Two arms hold a desk lamp's glass shade between their tips. Left and right are the same piece, so 6,000 a year are needed. Datum: the centre of the joint behind the shade, from which the arm runs level.

- Root: in a 13.1 mm socket, with its end 6.5 mm to the side of the datum.
- Tip: in a 13.1 mm socket of a ball end centred 145 mm to the side and 70 mm forward. The arm arrives there pointing forward and ends 3 mm past the ball's centre.
- Both joints are permanent and made with heat.
- A 5 mm wire sleeve runs inside the right one. In the ball it turns toward the lamp's middle, into a 9 mm bore.
- Load: 50 N down, 115 mm to the side and 70 mm forward, with no lasting bend.
- Polishable old-brass look, dry rooms.

A bent tube gives the strength, the wire way and the look in one piece. C260 brass bends well when soft and takes silver braze.

Brazing leaves the root soft, so I size it for soft brass, which yields at around 100 MPa. A 13 mm tube with a 1.5 mm wall sees 50 N x 104 mm / 140 mm3 = 37 MPa in bending beside the root socket. With the twist from the 70 mm forward reach it comes to about 43 MPa.

The single 90-degree bend has a centre-line radius of 26 mm, two diameters, which rotary draw bending manages without flattening the tube. Straight lengths of 112.5 and 47 mm on either side give the bender room to clamp.

At the tip a 9 mm notch is drilled through the inner wall only, in line with the ball's bore. Without it, the tube would close off the way to the pivot. It is deburred before brazing.

The model, in FreeCAD:

```python
"""Arm. The origin is the middle of its root end, 6.5 mm to the side of the datum; z points to the side and -y forward."""

from math import cos, radians, sin

import FreeCAD as App
import Part
from FreeCAD import Vector

LAMP_THREAD = 10
PITCH = 1
TAP_DRILL = LAMP_THREAD - PITCH
TUBE_WALL = 1.5  # bears each arm's 50 N where brazing has softened the brass
ARM_D, ARM_R, YOKE_HALF, YOKE_REACH = 13, 26, 145, 70
ARM_START, ARM_PAST = 6.5, 3  # the arm seats behind a shoulder in the tee, and beyond the ball's centre
ARM_BACK, ARM_SIDE = YOKE_HALF - ARM_START - ARM_R, YOKE_REACH + ARM_PAST - ARM_R
ARM_NOTCH = Vector(0, -YOKE_REACH, ARM_BACK + ARM_R - ARM_D / 2)


def bent_tube(d, first, radius, angle, second):
    """A tube that starts along z and bends toward -y."""

    def on_bend(a):
        return Vector(0, radius * (cos(radians(a)) - 1), first + radius * sin(radians(a)))

    start, middle, end = on_bend(0), on_bend(angle / 2), on_bend(angle)
    tip = end + Vector(0, -sin(radians(angle)), cos(radians(angle))) * second
    path = Part.Wire([
        Part.LineSegment(Vector(0, 0, 0), start).toShape(),
        Part.Arc(start, middle, end).toShape(),
        Part.LineSegment(end, tip).toShape(),
    ])

    def rod(r):
        profile = Part.Wire([Part.makeCircle(r)])
        return path.makePipeShell([profile], True, False)

    return rod(d / 2).cut(rod(d / 2 - TUBE_WALL))


arm = bent_tube(ARM_D, ARM_BACK, ARM_R, 90, ARM_SIDE)
# the wire way, flush with the ball's bore
arm = arm.cut(Part.makeCylinder(TAP_DRILL / 2, ARM_D / 2, ARM_NOTCH))

result = arm
Part.show(result)
```
